A contactor's movable contact, a copper bar 16 mm wide, is pressed into its pivot by a coil spring, and this bracket takes the spring's reaction and keeps the bar from wandering sideways. Measured forward from the holder's seat, a pivot plate fills the first 1.5 mm, and two M4 screws 16.5 mm either side of centre hold the stack; the spring, 10 mm outside with a 4 mm pilot, runs from 7.5 to 33.5 mm on the centre line. The contact rocks 8.5° about a heel 20.5 mm below that line, which raises the spring's force from 26 to 46 N. We need 2,000 a year, for a cabinet at 40 °C.

The bracket is a U that straddles the contact, with a foot each side under the screws. I laser cut and bend it from 1.5 mm DC01 and zinc plate it. Inside radii equal the thickness.

The U is 16.6 mm wide inside, 0.3 mm clear of the contact on each side. Its closed end has its inner face at 33.5 mm and a 4.1 mm hole for the spring's pilot.

Each side carries 23 N. With about 7.5 mm from screw to side, the foot bends at about 61 N/mm² where the screw's hole leaves 7.5 × 1.5 mm. The end, as a simple beam with its hole, reaches about 70. Both are low for this steel.

Above the 12 mm band, each side grows a cheek 6 mm higher. It guides the contact further from its heel, where sideways tilt shows most.

CAD program (CadQuery, mm):

```python
"""Spring bracket."""

import cadquery as cq

CLEAR = {3: 3.4, 4: 4.5, 5: 5.5, 6: 6.6, 8: 8.5}
SIDES = (-1, 1)
PILOT_HOLE = 4.1
HOLDER_T = 1.5
HOLDER_W = 43
HOLDER_H = 12
HOLDER_SCREW_X = 16.5
CONTACT_W = 16
SEAT_Y = -9
SEAT_DEPTH = 1.5
PRESS_L = 26

BRACKET_END = SEAT_Y + SEAT_DEPTH - PRESS_L

side = CONTACT_W / 2 + 0.3 + HOLDER_T
inner = side - HOLDER_T
front = BRACKET_END - HOLDER_T
bend = 2 * HOLDER_T  # outside bend radius; the inside radius is HOLDER_T

# bent strip, left half drawn and mirrored
strip = (
    cq.Workplane("XY")
    .moveTo(0, front)
    .lineTo(-side + bend, front)
    .tangentArcPoint((-side, front + bend), relative=False)
    .lineTo(-side, -3 * HOLDER_T)
    .tangentArcPoint((-side - HOLDER_T, -2 * HOLDER_T), relative=False)
    .lineTo(-HOLDER_W / 2, -2 * HOLDER_T)
    .lineTo(-HOLDER_W / 2, -HOLDER_T)
    .lineTo(-inner - bend, -HOLDER_T)
    .tangentArcPoint((-inner, -HOLDER_T - bend), relative=False)
    .lineTo(-inner, BRACKET_END + HOLDER_T)
    .tangentArcPoint((-inner + HOLDER_T, BRACKET_END), relative=False)
    .lineTo(0, BRACKET_END)
    .mirrorY()
    .extrude(HOLDER_H / 2, both=True)
)

# cheeks that guide the contact
cheek = (
    cq.Workplane("YZ", origin=(inner, 0, 0))
    .polyline([(-21, HOLDER_H / 2), (-6, HOLDER_H / 2), (-6, 12), (-16, 12)])
    .close()
    .extrude(HOLDER_T)
    .edges("|X").edges(">Z").edges(">Y")
    .fillet(1.5)
    .edges("|X").edges(">Z").edges("<Y")
    .fillet(3)
)

result = (
    strip.union(cheek)
    .union(cheek.mirror("YZ"))
    .copyWorkplane(cq.Workplane("XZ", origin=(0, front, 0)))
    .pushPoints([(s * HOLDER_SCREW_X, 0) for s in SIDES])
    .hole(CLEAR[4])
    .copyWorkplane(cq.Workplane("XZ", origin=(0, front, 0)))
    .pushPoints([(0, 0)])
    .hole(PILOT_HOLE)
)
```
